This member takes the torque of three planets to the customer's shaft. Stations are from the shaft's tip.

- Shaft 75 k6 x 105, centre thread M20.
- Front bearing cone, bore 110, from 121 to 159, pushed back by a collar threaded M90 x 2 that ends at 121. Nothing over 123 until 166.
- Planets 61.25 over tips, 46 long with washers, from 174, 48.125 off axis at 0, 117.8 and 238.9 degrees. Pins enter from behind: nose 20 x 11, raceway 25.5, head 26 x 13.5.
- Fixed ring, 150.5 over its tips.
- Spacer from 234, rear cone with bore 65 from 243.5 to 277, nut M64 x 1.5 to 284.
- A sun of 42 enters from behind and floats; a hub of 46 follows it to 270.

Loads: 2,000 N m, 6,000 in an emergency stop; 50 kN across mid-shaft and 25 kN inward. The shaft end gets wet. 300 a year.

A joint between shaft and carrier would have to pass 6,000 N m and the bending as well, so I make them one piece: stainless 420 bar, tempered to 30 HRC, turned, with the windows milled and the journals ground.

The cage is 148, which slides through the ring's 150.5. Three windows, 46.3 long and 67 wide, leave three pillars. I estimate 195 MPa in them and in the rear journal under the side load, to be checked by strain gauge.

The pins' heads reach in to a radius of 35.1 and the rear journal is 32.5, so the journal stays whole. The front pin seats are blind.

A bore of 44 lets the sun in with 1 all round, and widens to 48 for the hub.

Behind the collar's thread the relief is 86.5, with R1.5 corners. Bending there is 50 kN x 67.5 / 63,500 mm³ = 53 MPa before the notch. The journals are 110.04 and 65.04, for a press fit.

The model, in build123d:

```python
"""Output carrier."""

import math
from collections import namedtuple
from build123d import *

Taper = namedtuple("Taper", "bore d width cup_width cone_width race_d angle rollers roller_d corner")
Stage = namedtuple("Stage", "module width thinning ring_thinning window_at window_width window_r window_floor nose_length head_length pin_d pin_lead needle_d washer_t recess_r")
P = namedtuple("P", "d z c r", defaults=(0, 0))  # a corner of a turned outline: diameter, station, and its chamfer or radius
shaft_d, shaft_length, shaft_chamfer = 75, 105, 1  # k6
edge = 0.5
centre_thread, centre_pitch, centre_thread_depth = 20, 2.5, 42  # centre hole DIN 332 DR M20
centre_depth, centre_mouth_d, centre_clear_d, centre_clear_depth = 53, 31, 21, 15
cone_seat = 0.04
shaft_over = 0.01
lead, root_r = 1, 1  # lead-in chamfer, and the radius at a loaded shoulder
end_play = 0.3
end_gap = 1  # from the collar to the front journal's shoulder, and from the front cone to the step behind it, so that the collar can push the cone until the preload is right
front_bearing = Taper(110, 170, 38, 29, 38, 146, 16, 25, 14, 2.5)  # ISO 355 32022 X: C = 288 kN, load centre 36.5 from the cup's wide face
rear_bearing = Taper(65, 130, 37, 26, 33.5, 93, 30, 18, 12, 3)  # ISO 355 T7FC 065, steep for the thrust: C = 194 kN, load centre 44 from it
front_cage_bore, front_cage_reach = 123, 7  # catalogue abutment: the cage stands out, so nothing larger comes this near the cup
long_needle_d = 5
sun_teeth = 22
planet_teeth = 33
planets = 3
ring_teeth = sun_teeth + 2 * planet_teeth
mesh_steps = sun_teeth + ring_teeth  # a planet meshes at whole steps only; those next to even spacing are taken, so the meshes fall out of phase
planet_angles = [360 / mesh_steps * (k * mesh_steps // planets) for k in range(planets)]
second = Stage(module=1.75, width=45, thinning=0.03, ring_thinning=0.03, window_at=174, window_width=67, window_r=6, window_floor=10.5, nose_length=11, head_length=13.5,
               pin_d=25.5, pin_lead=1.25, needle_d=long_needle_d, washer_t=3, recess_r=0.5)
pin_nose_d = 20
pin_nose_drill = 19.5
pin_head_d = 26
pin_mouth_d = 21.5
washer_proud = 0.5
front_bearing_at = 121
rear_cheek_end = 234
rear_bearing_at = 240
first_carrier_at = 270
collar_thread = 90
relief_d = 86.5
thread_relief = 4
relief_r = 1.5
nut_thread = 64
nut_relief_d = 61.5
nut_width = 7
second_cage_d = 148
second_cage_bore = 44
hub_room_d = 48
sun_room = 3
journal_r = 2
thread_at = shaft_length + root_r
journal_at = front_bearing_at + end_gap
front_bearing_end = front_bearing_at + front_bearing.width
front_cheek_at = front_bearing_end + front_cage_reach
rear_bearing_end = rear_bearing_at + rear_bearing.width
nut_relief_at, output_end = rear_bearing_end - rear_bearing.corner, rear_bearing_end + nut_width
shaft_fit_d = shaft_d + shaft_over


def orbit(stage):
    return stage.module * (sun_teeth + planet_teeth) / 2


def window_length(stage):
    return stage.width + 2 * washer_proud + end_play


def window_end(stage):
    return stage.window_at + window_length(stage)


def drill_point(d, angle=140):
    return d / 2 / math.tan(math.radians(angle / 2))


def polar(radius, degrees):
    return radius * math.cos(math.radians(degrees)), radius * math.sin(math.radians(degrees))


def around(circle, angles):
    return [polar(circle / 2, a) for a in angles]


def pin_places(stage):
    return around(2 * orbit(stage), planet_angles)


def half_section(outside, *bores):
    """The half section between an outside outline and the bores within it, to be revolved about z."""
    inside = [p for bore in bores for p in bore] or [P(0, p.z) for p in (outside[0], outside[-1]) if p.d]
    corners = inside + outside[::-1]
    with BuildSketch(Plane.XZ) as section:
        Polygon(*[(p.d / 2, p.z) for p in corners], align=None)
        for p in corners:
            if p.c:
                chamfer(section.vertices().sort_by_distance((p.d / 2, p.z, 0))[0], p.c)
            if p.r:
                fillet(section.vertices().sort_by_distance((p.d / 2, p.z, 0))[0], p.r)
    return section.sketch


def window(stage, z, angle):
    """The floor of a planet's window in its carrier."""
    middle = (*polar(stage.window_floor, angle), z + window_length(stage) / 2)
    with BuildSketch(Plane(middle, x_dir=(0, 0, 1), z_dir=polar(1, angle))) as floor:
        RectangleRounded(window_length(stage), stage.window_width, stage.window_r)
    return floor.sketch


def pin_holes(stage):
    """A planet pin's two seats, with z = 0 on the window's face that its head lies behind."""
    nose_at = -window_length(stage)
    floor, top = nose_at - stage.nose_length - lead, stage.head_length + edge
    with BuildPart() as holes:
        revolve(half_section([
            P(pin_nose_drill, floor - edge), P(pin_nose_drill, floor), P(pin_nose_d, floor),
            P(pin_nose_d, nose_at - drill_point(pin_mouth_d - pin_nose_d, 118)), P(pin_mouth_d, nose_at), P(pin_mouth_d, -lead),
            P(pin_head_d, -lead), P(pin_head_d, top - edge), P(pin_head_d + 2 * edge, top)]), Axis.Z)
    return holes.part


front_journal_d, rear_journal_d = front_bearing.bore + cone_seat, rear_bearing.bore + cone_seat
output_outside = [
    P(shaft_fit_d, 0, c=shaft_chamfer), P(shaft_fit_d, thread_at, r=root_r),
    P(collar_thread, thread_at, c=(collar_thread - relief_d) / 2), P(collar_thread, journal_at - thread_relief),
    P(relief_d, journal_at - thread_relief, r=relief_r), P(relief_d, journal_at, r=relief_r),
    P(front_journal_d, journal_at, c=lead), P(front_journal_d, front_bearing_end + end_gap, r=root_r),
    P(front_cage_bore, front_bearing_end + end_gap), P(front_cage_bore, front_cheek_at, r=root_r),
    P(second_cage_d, front_cheek_at, c=lead), P(second_cage_d, rear_cheek_end, c=lead),
    P(rear_journal_d, rear_cheek_end, r=journal_r), P(rear_journal_d, nut_relief_at, c=edge),
    P(nut_relief_d, nut_relief_at), P(nut_relief_d, rear_bearing_end),
    P(nut_thread, rear_bearing_end), P(nut_thread, output_end, c=lead)]
centre_drill = centre_thread - centre_pitch
output_centre = [
    P(centre_mouth_d, 0), P(centre_clear_d, drill_point(centre_mouth_d - centre_clear_d, 60)), P(centre_clear_d, centre_clear_depth),
    P(centre_thread, centre_clear_depth), P(centre_thread, centre_thread_depth),
    P(centre_drill, centre_thread_depth), P(centre_drill, centre_depth), P(0, centre_depth + drill_point(centre_drill))]
output_inside = [
    P(0, second.window_at - sun_room), P(second_cage_bore, second.window_at - sun_room, r=root_r), P(second_cage_bore, first_carrier_at - sun_room, c=lead),
    P(hub_room_d, first_carrier_at - sun_room), P(hub_room_d, output_end, c=edge)]

with BuildPart() as carrier:
    revolve(half_section(output_outside, output_centre, output_inside), Axis.Z)
    for angle in planet_angles:
        extrude(window(second, second.window_at, angle), second_cage_d / 2, mode=Mode.SUBTRACT)
    with Locations(Plane.XY.offset(window_end(second))), Locations(*pin_places(second)):  # the pins pass outside the rear journal, which stays whole
        add(pin_holes(second), mode=Mode.SUBTRACT)

result = carrier.part
```
